On a gearbox's output shaft, a wheel and a ball bearing sit 16 mm apart. Something must keep that distance and pass the wheel's side thrust to the bearing.

- Shaft: 45.01 mm across at this place. The part is slid on by hand during assembly.
- Wheel hub: flat end face, bore 48 mm with a 0.5 mm chamfer and a keyway 14 mm wide.
- Bearing 6209: the inner ring is about 58 mm across at its face. The outer ring stands still and must not be touched.
- Thrust: 0.9 kN, at 10 r/min, in gear oil.
- Needed: 5,000 a year.

This is a plain ring in compression, turned from C45 tube, parted off and faced to length. The length, 16 mm, helps to position the wheel, so both faces are cut square.

The bore is 45.2 mm. That leaves 0.19 mm over the shaft, enough to slide on by hand without sitting noticeably off centre.

The outside is 55 mm. It stays within the bearing's 58 mm inner ring, so it can't rub on the outer one. On the wheel side the hub's chamfer opens to 49 mm, which leaves a contact ring 3 mm wide. Less the keyway, some 450 mm² carry 0.9 kN at 2 MPa, so the faces need no hardening.

The part in CadQuery (millimetres):

```python
"""Spacer."""

import cadquery as cq

OUT_BEARING = (45, 85, 19)
ROOM_Y = 46
HUB_HALF = 30
COLLAR_D = 55

bore = OUT_BEARING[0] + 0.2
outside = COLLAR_D
length = ROOM_Y - HUB_HALF

result = cq.Workplane("XY").circle(outside / 2).circle(bore / 2).extrude(length)
```
